A humanoid robot's waist post rocks sideways on a drive at its back. This part supports the post's front end in a ball bearing, on the same axis.

Datum: the post's front face, distances measured forward.
- The post has a 12.00 mm hole on the axis, through an 11 mm aluminium wall.
- The bearing is a 6802 (15 x 24 x 5 mm). It sits in the pelvis with its near face 1 mm in front of the datum. Its inner ring is 17.9 mm across outside.
- The part turns with the post and the inner ring, 15° each way, and must not rub on the outer ring.
- Radial load at the bearing is up to 1.5 kN, when the waist's pitch drive gives its peak torque.
- It must stay in place without any fastener that has to be reached later.
- Dry indoor use; 60 a year.

Everything here is round and on one axis, so it is a single turning in 303 stainless, which cuts freely and needs no plating. The shank is 12.03 mm for a press fit in the 12 mm hole, and 9 mm long, so it stays inside the 11 mm wall.

A collar 1 mm thick stops the pin at the post's face and sets the bearing's gap. At 17.6 mm across it touches only the 17.9 mm inner ring. The journal is 15.01 mm, a light press in the bearing, and 5 mm long like the ring. The inner ring therefore doesn't creep on it, and the journal needs no hardening.

The load acts 3.5 mm from the post: 1,500 x 0.0035 = 5.3 N·m. With the 8 mm through bore the shank's section modulus is 137 mm³, which gives about 38 MPa. Both ends have 0.4 mm lead-ins for pressing.

The part in FreeCAD (millimetres):

```python
"""Idler pin."""

import FreeCAD as App
import Part
from FreeCAD import Vector

PRESS = 0.03
LEAD_IN = 0.4

# bore, inner, outer, outside, width
BEARINGS = {
    "6704": (20, 23.2, 23.7, 27, 4),
    "6802": (15, 17.9, 18.4, 24, 5),
    "6902": (15, 19.2, 19.7, 28, 7),
    "NA4904": (20, 25, 25.5, 37, 17),
}


def spun(corners):
    """A profile (radius, height) revolved about the z axis."""
    points = [Vector(radius, 0, height) for radius, height in corners]
    face = Part.Face(Part.makePolygon(points + points[:1]))
    return face.revolve(Vector(0, 0, 0), Vector(0, 0, 1), 360)


def make_idler_pin(number):
    """Pressed into a link; its journal runs in that ball bearing."""
    bore, inner, outer, outside, width = BEARINGS[number]
    shank, journal, end, c = 6 + PRESS / 2, bore / 2 + 0.005, 1 + width, LEAD_IN
    return spun([
        (4, -9),
        (shank - c, -9),
        (shank, c - 9),
        (shank, 0),
        (8.8, 0),
        (8.8, 1),
        (journal, 1),
        (journal, end - c),
        (journal - c, end),
        (4, end),
    ])


result = make_idler_pin("6802")
Part.show(result)
```
